This body of a two-jaw air gripper holds the cylinder, guides the jaws and bolts to a robot by four M4 screws from above on 52 x 32 mm. From the middle of its base, Z up and Y along the jaws, it takes two jaws with feet 21.93 wide and 10.96 high at Z 31, necks 11.8 wide and tops at Z 50; an oval piston for a 30 x 38.5 bore, moving between Z 6 and Z 25.5; a wedge that the piston carries on a 9.44 mm rod, its head 9.5 wide, 30 long and 8 high, moving between Z 29 and Z 47; a rod bush 14.05 x 5.5 from Z 23 up, with the rod's seal below it; a base plate 42 x 42.8 x 3; a cover 28 x 26 x 2; and 4 mm round switches in pairs 7 apart on both broad faces. M5 fittings bring air at 8 bar, one jaw may be pulled upward with 2000 N, the workshop is dusty, and 1,000 are needed a year.

The body has to be light, airtight and hard where the jaws and seals rub. I mill it from 6061-T6 bar and hard anodise it, then hone the bore and lap the guide. A turning hone cannot follow the oval, so the honing stones are stroked along the bore.

The guide block is 80 mm long for jaw support; the cylinder block below needs only 64. The T-slot is 22 x 11 mm under lips 7 mm thick, with a 30° lead-in at both mouths for the jaws. Its side walls are 10 mm thick, and the 8 mm bores for the M4 heads leave 1 mm on each side of themselves, where these walls are weakest.

The switch grooves end 16.7 mm from the centre, so the 30 mm wide bore keeps 1.7 mm of wall. A 17 mm boss under the cylinder roof holds the rod seal and the lower part of the bush. A 15 mm passage through the slot's neck lets the bush in from above.

The part in FreeCAD (millimetres):

```python
"""Housing."""

import math
import FreeCAD as App
import Part
from FreeCAD import Vector

M3, M5, M6 = 3, 5, 6
PITCH = {M3: 0.5, M5: 0.8, M6: 1.0}
TAP_DRILL = {M3: 2.5, M5: 4.2, M6: 5.0}
DRILL_POINT = 140
RUN_OUT = 2  # pitches of drilled hole beyond a thread
EDGE = 0.3  # edge break and lead-in
SEAT_EDGE = 0.2  # lead-in of a centring sleeve's seat
PISTON_STROKE = 10
LENGTH, WIDTH, HEIGHT = 80, 42, 49
END_R = 100
BASE_L, STEP_Z = 64, 21
CORNER = 0.4
NECK_W, FOOT_W, FOOT_H, SLOT_Z = 12, 22, 11, 31
ROOT_R = 0.6  # at the roots of the jaw's neck and the wedge's hooks; the slot's lips are chamfered as much
SLOT_LEAD = 0.9  # depth of the 30 degree lead-in for the jaws, from the crown of each end
POCKET_W, POCKET_L, POCKET_R, POCKET_Z = 11, 35, 3.5, 28.7  # room for the wedge under the slot
CHANNEL_L, CHANNEL_H = 43, 3.5
MOUNT_X, MOUNT_Y = 32, 52
MOUNT_BORE_D = 8
MOUNT_BORE_Z, MOUNT_THREAD = 30, 11
SLEEVE_D, SLEEVE_DEPTH = 7, 1.6
CROSS_D, CROSS_SEAT_DEPTH = 5.3, 2.1
CROSS_BORE_D, CROSS_BORE_DEPTH = 10, 9  # for ISO 4762 M5 heads, from the +X face
DOWEL_D, DOWEL_PITCH = 4, 40  # 4 H7 for ISO 2338 dowels, in the -X face
DOWEL_DEPTH = 6
BORE_W, BORE_L = 30, 38.5
BORE_LEAD = 0.7  # depth of the 30 degree lead-in for the seals
ROD_D = 9.5  # the rod that an AS568-012 X-ring is made for
X_GROOVE_W = 2.2
X_GLAND = 1.5
PORT_Y, PORT_Z, PORT_THREAD = 20, 10.5, 5.5
BASE_PORT_X, BASE_PORT_Y, BASE_PORT_THREAD, BASE_PORT_DEPTH = 3, 26.6, 6.5, 10  # spare ports for a hose-free mounting
FACE_SEAL_D, FACE_SEAL_DEPTH = 8, 1.1  # for the O-rings 5 x 1.5 that seal them to the adapter plate
BASE_PLUG_L, BASE_PLUG_SINK = 4, FACE_SEAL_DEPTH + 0.2
DUCT_D, LONG_DUCT_D = 2, 2.5
RISER_X, RISER_Y = 9, -19  # where the closing air arrives under the roof
NOTCH_D, NOTCH_H, NOTCH_DEPTH = 10, 1.5, 2.8  # lets it into the bore
FEED_X, FEED_Z = -9, 8  # from the far end face: lets the opening air in over the base plate
FEED_JOIN_Y = 26  # where the far port's drilling meets it
EXPANDER_D, EXPANDER_L = 4, 4  # the ball expander that shuts its mouth
GREASE_Y = 5.5
GREASE_Z = 37
SERVICE_THREAD = 7.5
NIPPLE_Y, NIPPLE_Z = -8, 36  # in the +X face, beside the central sealing-air port
NIPPLE_D = 6
NIPPLE_HEAD_H = 1.5
NIPPLE_SEAT_D = 8.2
GALLERY_D, GALLERY_H, GALLERY_DEPTH = 20, 5, 0.7  # joins the ports of each flank to the wedge chamber
GALLERY_X = (FOOT_W - GALLERY_D) / 2 + GALLERY_DEPTH
SENSOR_PITCH, SENSOR_D, SENSOR_MOUTH, SENSOR_SINK = 7, 4.2, 3.1, 2.2
SENSOR_END_Z, SENSOR_END_D, SENSOR_END_DEPTH = 30, 4, 4
SENSOR_BORE_Z = SENSOR_END_Z - 0.5
COVER_W, COVER_L, COVER_R, COVER_PROUD = 28, 26, 4, 0.5
COVER_T, COVER_GAP = 2, 0.25  # thick enough for the countersinks, let into a seat
COVER_Z = HEIGHT + COVER_PROUD - COVER_T
COVER_SCREW_X = 20
COVER_SCREW_Y = 18
COVER_THREAD, COVER_HOLE_DEPTH = 3.8, 4.6  # blind and flat-bottomed, so that the guide's ceiling stays whole
SPIGOT_H = 4
RECESS_DEPTH = 1.5
PLATE_SCREW_X = 33
PLATE_SCREW_Y = 26
PLATE_THREAD = 6.5
PISTON_H = 9.5
DISH_Z = 4
AIR_GAP = 0.5  # over the rim at the upper stop
PISTON_Z = CHANNEL_H + SPIGOT_H - RECESS_DEPTH  # at its lower stop
ROOF_Z = PISTON_Z + PISTON_H + PISTON_STROKE + AIR_GAP
BOSS_D, BOSS_Z = 17, PISTON_Z + DISH_Z + PISTON_STROKE  # its face is the upper stop
ROD_HOLE_D, GLAND_FLOOR = 9.8, 0.8
GLAND_D = ROD_D + 2 * X_GLAND
BUSH_D = 14
BUSH_WAY_D = 15  # lets the bush and its mandrel through the neck of the T-slot
ROD_SEAL_Z = BOSS_Z + GLAND_FLOOR + X_GROOVE_W / 2
BUSH_Z = ROD_SEAL_Z + X_GROOVE_W / 2
JAW_H = 19
TAN_30 = math.tan(math.radians(30))
ORIGIN, Z_AXIS = Vector(0, 0, 0), Vector(0, 0, 1)


def grid(dx, dy):
    """The corners of a centred rectangle, in order round it."""
    return [(sx * dx / 2, sy * dy / 2) for sx, sy in ((-1, -1), (1, -1), (1, 1), (-1, 1))]


MOUNTS = grid(MOUNT_X, MOUNT_Y)
COVER_SCREWS = grid(COVER_SCREW_X, COVER_SCREW_Y)
PLATE_SCREWS = grid(PLATE_SCREW_X, PLATE_SCREW_Y)
SENSORS = grid(WIDTH - 2 * SENSOR_SINK, SENSOR_PITCH)
PORTS = [Vector(WIDTH / 2, side * PORT_Y, PORT_Z) for side in (-1, 1)]
BASE_PORTS = [Vector(-side * BASE_PORT_X, side * BASE_PORT_Y, 0) for side in (-1, 1)]
FEED_MOUTH = Vector(FEED_X, BASE_L / 2, FEED_Z)
BORE_CENTRE_Y = (BORE_L - BORE_W) / 2
NOTCH_WAY = Vector(RISER_X, RISER_Y + BORE_CENTRE_Y, 0).normalize()
NOTCH_AT = Vector(0, -BORE_CENTRE_Y, 0) + NOTCH_WAY * (BORE_W / 2 + NOTCH_DEPTH - NOTCH_D / 2)
THROUGH_WALL = (WIDTH - FOOT_W) / 2 + 1


def point_length(d):
    """Length of a drill's point."""
    return d / 2 / math.tan(math.radians(DRILL_POINT / 2))


def drilled_for(size, thread):
    """Full-diameter depth of the hole for a blind thread."""
    return thread + RUN_OUT * PITCH[size]


def drillings():
    """Mouth, end and diameter of each air drilling. Those behind a port slant through the middle of its thread."""
    plug = BASE_PORTS[0] + Vector(0, 0, BASE_PLUG_SINK + BASE_PLUG_L / 2)
    notch = Vector(RISER_X, RISER_Y, ROOF_Z - NOTCH_H / 2)
    riser = lambda z: plug + (notch - plug) * ((z - plug.z) / (notch.z - plug.z))
    out = [(riser(FACE_SEAL_DEPTH), notch, DUCT_D), (FEED_MOUTH, Vector(FEED_X, BORE_W / 2, FEED_Z), DUCT_D)]
    for port, end, d in zip(PORTS, (riser(PORT_Z), Vector(FEED_X, FEED_JOIN_Y, FEED_Z)), (DUCT_D, LONG_DUCT_D)):
        middle = port - Vector(PORT_THREAD / 2, 0, 0)
        out.append((middle + (middle - end) * (PORT_THREAD / 2 / (middle.x - end.x)), end, d))
    return out


def mouths(points, outward):
    """Places for holes or screws in a face that looks outward."""
    return [App.Placement(Vector(point), App.Rotation(Z_AXIS, outward)) for point in points]


def placed(shape, places):
    """A copy of the shape at each place."""
    return [shape.transformed(place.toMatrix()) for place in places]


def outline(points):
    """Closed polygon."""
    return Part.makePolygon(points + points[:1])


def turned(points):
    """Solid of revolution about Z from (radius, z) points."""
    face = Part.Face(outline([Vector(r, 0, z) for r, z in points]))
    return face.revolve(ORIGIN, Z_AXIS, 360)


def hole_shape(d, depth, *steps, lead=0):
    """A drilled hole down from z = 0 with its point, wider steps (d, depth) and a 45 degree lead-in."""
    r = d / 2
    points = [(0, 0), (0, -depth - point_length(d)), (r, -depth)]
    for step_d, step_depth in steps:
        if step_depth < depth:
            points.append((r, -step_depth))
        r = step_d / 2
        points.append((r, -step_depth))
    if lead:
        points.append((r, -lead))
    points.append((r + lead, 0))
    return turned(points)


def tapped_shape(size, thread):
    return hole_shape(TAP_DRILL[size], drilled_for(size, thread), (size, thread))


def oval(length, width, height, x=0, z=0):
    """Upright prism with round ends, long in Y."""
    r, c = width / 2, (length - width) / 2
    face = Part.Face(Part.Wire([
        Part.LineSegment(Vector(x + r, -c, z), Vector(x + r, c, z)).toShape(),
        Part.Arc(Vector(x + r, c, z), Vector(x, c + r, z), Vector(x - r, c, z)).toShape(),
        Part.LineSegment(Vector(x - r, c, z), Vector(x - r, -c, z)).toShape(),
        Part.Arc(Vector(x - r, -c, z), Vector(x, -c - r, z), Vector(x + r, -c, z)).toShape(),
    ]))
    return face.extrude(Vector(0, 0, height))


def rounded_box(width, length, height, r, z):
    """Centred box with rounded upright edges."""
    box = Part.makeBox(width, length, height, Vector(-width / 2, -length / 2, z))
    return box.makeFillet(r, [e for e in box.Edges if e.BoundBox.ZLength > height / 2])


def slot_outline(y, grow=0):
    """The T-slot's outline across Y, larger all round by grow."""
    foot, neck = FOOT_W / 2 + grow, NECK_W / 2 + grow
    floor, ceiling, top = SLOT_Z - grow, SLOT_Z + FOOT_H + grow, SLOT_Z + JAW_H + grow
    lip = ROOT_R - grow * (2 - math.sqrt(2))
    half = [(foot, floor), (foot, ceiling), (neck + lip, ceiling), (neck, ceiling + lip), (neck, top)]
    return outline([Vector(x, y, z) for x, z in half] + [Vector(-x, y, z) for x, z in reversed(half)])


up, down, front, back, far = Vector(0, 0, 1), Vector(0, 0, -1), Vector(-1, 0, 0), Vector(1, 0, 0), Vector(0, 1, 0)
sleeve_seat = hole_shape(CROSS_D, WIDTH - CROSS_BORE_DEPTH + 1, (SLEEVE_D, CROSS_SEAT_DEPTH), lead=SEAT_EDGE / 2)
head_seat = hole_shape(CROSS_D, CROSS_BORE_DEPTH, (CROSS_BORE_D, CROSS_BORE_DEPTH), lead=SEAT_EDGE)
service_port = hole_shape(TAP_DRILL[M5], THROUGH_WALL, (M5, SERVICE_THREAD))
holes = [
    (mouths([(x, y, 0) for x, y in MOUNTS], down),
     hole_shape(TAP_DRILL[M5], MOUNT_BORE_Z + 1, (M5, MOUNT_THREAD), (SLEEVE_D, SLEEVE_DEPTH), lead=SEAT_EDGE)),
    (mouths([(-WIDTH / 2, s * MOUNT_Y / 2, STEP_Z) for s in (-1, 1)], front), sleeve_seat),
    (mouths([(WIDTH / 2, s * MOUNT_Y / 2, STEP_Z) for s in (-1, 1)], back), head_seat),
    (mouths([(-WIDTH / 2, s * DOWEL_PITCH / 2, STEP_Z) for s in (-1, 1)], front), hole_shape(DOWEL_D, DOWEL_DEPTH)),
    (mouths([(x, y, HEIGHT) for x, y in MOUNTS], up),
     hole_shape(TAP_DRILL[M5], HEIGHT - MOUNT_BORE_Z, (MOUNT_BORE_D, HEIGHT - MOUNT_BORE_Z), lead=SEAT_EDGE)),
    (mouths([(x, y, CHANNEL_H) for x, y in PLATE_SCREWS], down), tapped_shape(M3, PLATE_THREAD)),
    (mouths([(-WIDTH / 2, s * GREASE_Y, GREASE_Z) for s in (-1, 1)], front), service_port),
    (mouths([(WIDTH / 2, 0, NIPPLE_Z)], back), service_port),
    (mouths([(WIDTH / 2, NIPPLE_Y, NIPPLE_Z)], back), hole_shape(NIPPLE_D, THROUGH_WALL, (NIPPLE_SEAT_D, NIPPLE_HEAD_H))),
    (mouths(PORTS, back), tapped_shape(M5, PORT_THREAD)),
    (mouths(BASE_PORTS, down),
     hole_shape(TAP_DRILL[M5], BASE_PORT_DEPTH, (M5, BASE_PORT_THREAD), (FACE_SEAL_D, FACE_SEAL_DEPTH))),
    (mouths([FEED_MOUTH], far), hole_shape(EXPANDER_D, EXPANDER_L)),
    *[(mouths([mouth], mouth - end), hole_shape(d, (end - mouth).Length)) for mouth, end, d in drillings()],
]

# Guide block with convex ends, on the shorter cylinder block
end_centre = LENGTH / 2 - END_R
end_angle = math.asin(WIDTH / 2 / END_R) - CORNER / END_R
end_x, end_y = END_R * math.sin(end_angle), end_centre + END_R * math.cos(end_angle)
side_x, side_y = WIDTH / 2, end_centre + math.sqrt(END_R ** 2 - (WIDTH / 2) ** 2) - CORNER
a, b, c, d, e, f, g, h = [Vector(x, y, STEP_Z) for x, y in (
    (side_x, -side_y), (side_x, side_y), (end_x, end_y), (-end_x, end_y),
    (-side_x, side_y), (-side_x, -side_y), (-end_x, -end_y), (end_x, -end_y))]
guide = Part.Face(Part.Wire([
    Part.LineSegment(a, b).toShape(),
    Part.LineSegment(b, c).toShape(),
    Part.Arc(c, Vector(0, LENGTH / 2, STEP_Z), d).toShape(),
    Part.LineSegment(d, e).toShape(),
    Part.LineSegment(e, f).toShape(),
    Part.LineSegment(f, g).toShape(),
    Part.Arc(g, Vector(0, -LENGTH / 2, STEP_Z), h).toShape(),
    Part.LineSegment(h, a).toShape(),
])).extrude(Vector(0, 0, HEIGHT - STEP_Z))
x, y = WIDTH / 2, BASE_L / 2
base = Part.Face(outline([
    Vector(x, -y + CORNER, 0), Vector(x, y - CORNER, 0), Vector(x - CORNER, y, 0), Vector(-x + CORNER, y, 0),
    Vector(-x, y - CORNER, 0), Vector(-x, -y + CORNER, 0), Vector(-x + CORNER, -y, 0), Vector(x - CORNER, -y, 0),
])).extrude(Vector(0, 0, STEP_Z))
housing = guide.fuse(base).removeSplitter()
rims = [edge for edge in housing.Edges if edge.CenterOfMass.z < 0.01 or edge.CenterOfMass.z > HEIGHT - 0.01]
housing = housing.makeChamfer(EDGE, rims)

# T-slot with a lead-in at both mouths
housing = housing.cut(Part.Face(slot_outline(-LENGTH)).extrude(Vector(0, 2 * LENGTH, 0)))
slot_lead = Part.makeLoft([slot_outline(SLOT_LEAD - LENGTH / 2),
                           slot_outline(-LENGTH / 2 - EDGE, (SLOT_LEAD + EDGE) * TAN_30)], True, True)
for turn in (0, 180):
    housing = housing.cut(slot_lead.rotated(ORIGIN, Z_AXIS, turn))

# Cover seat, wedge pocket and grease galleries
housing = housing.cut(rounded_box(COVER_W + 2 * COVER_GAP, COVER_L + 2 * COVER_GAP, COVER_T, COVER_R + COVER_GAP, COVER_Z))
housing = housing.cut(rounded_box(POCKET_W, POCKET_L, SLOT_Z - POCKET_Z, POCKET_R, POCKET_Z))
for x in (GALLERY_X, -GALLERY_X):
    housing = housing.cut(oval(2 * GREASE_Y + GALLERY_D, GALLERY_D, GALLERY_H, x, GREASE_Z - GALLERY_H / 2))

# Channel for the base plate, oval bore and air notch
housing = housing.cut(Part.makeBox(WIDTH, CHANNEL_L, CHANNEL_H, Vector(-WIDTH / 2, -CHANNEL_L / 2, 0)))
housing = housing.cut(oval(BORE_L, BORE_W, ROOF_Z))
wide, narrow = BORE_W / 2 + BORE_LEAD * TAN_30, BORE_W / 2 - BORE_LEAD * TAN_30
lead_top = CHANNEL_H + 2 * BORE_LEAD
lead_end = Part.makeCone(wide, narrow, 2 * BORE_LEAD, Vector(0, BORE_CENTRE_Y, CHANNEL_H), Z_AXIS, 180)
lead_middle = Part.Face(outline([
    Vector(-wide, -BORE_CENTRE_Y, CHANNEL_H), Vector(wide, -BORE_CENTRE_Y, CHANNEL_H),
    Vector(narrow, -BORE_CENTRE_Y, lead_top), Vector(-narrow, -BORE_CENTRE_Y, lead_top),
])).extrude(Vector(0, 2 * BORE_CENTRE_Y, 0))
housing = housing.cut(lead_middle.multiFuse([lead_end, lead_end.rotated(ORIGIN, Z_AXIS, 180)]))
housing = housing.cut(Part.makeCylinder(NOTCH_D / 2, NOTCH_H, Vector(NOTCH_AT.x, NOTCH_AT.y, ROOF_Z - NOTCH_H)))

# Boss with the rod hole and the seats of the seal and the bush
housing = housing.fuse(Part.makeCylinder(BOSS_D / 2, ROOF_Z - BOSS_Z, Vector(0, 0, BOSS_Z))).removeSplitter()
hole, gland, seat, way = ROD_HOLE_D / 2, GLAND_D / 2, BUSH_D / 2, BUSH_WAY_D / 2
housing = housing.cut(turned([
    (0, BOSS_Z), (hole, BOSS_Z), (hole, BOSS_Z + GLAND_FLOOR), (gland, BOSS_Z + GLAND_FLOOR),
    (gland, BUSH_Z - SEAT_EDGE), (gland + SEAT_EDGE, BUSH_Z), (seat, BUSH_Z), (seat, POCKET_Z - EDGE),
    (seat + EDGE, POCKET_Z), (way, POCKET_Z), (way, HEIGHT), (0, HEIGHT)])).removeSplitter()

# Sensor grooves with keyhole ends
groove = hole_shape(SENSOR_D, SENSOR_BORE_Z)
housing = housing.cut(placed(groove, mouths([(x, y, 0) for x, y in SENSORS], down)))
for x, y in SENSORS:
    side = 1 if x > 0 else -1
    corner = Vector(min(x, side * WIDTH / 2), y - SENSOR_MOUTH / 2, 0)
    housing = housing.cut(Part.makeBox(SENSOR_SINK, SENSOR_MOUTH, SENSOR_END_Z, corner))
    housing = housing.cut(Part.makeCylinder(SENSOR_END_D / 2, SENSOR_END_DEPTH,
                                            Vector(side * WIDTH / 2, y, SENSOR_END_Z), Vector(-side, 0, 0)))

# Blind threads for the cover, mounting holes, ports and air drillings
for x, y in COVER_SCREWS:
    housing = housing.cut(Part.makeCylinder(TAP_DRILL[M3] / 2, COVER_HOLE_DEPTH, Vector(x, y, COVER_Z), down))
    housing = housing.cut(Part.makeCylinder(M3 / 2, COVER_THREAD, Vector(x, y, COVER_Z), down))
for places, shape in holes:
    housing = housing.cut(placed(shape, places))

result = housing
Part.show(result)
```
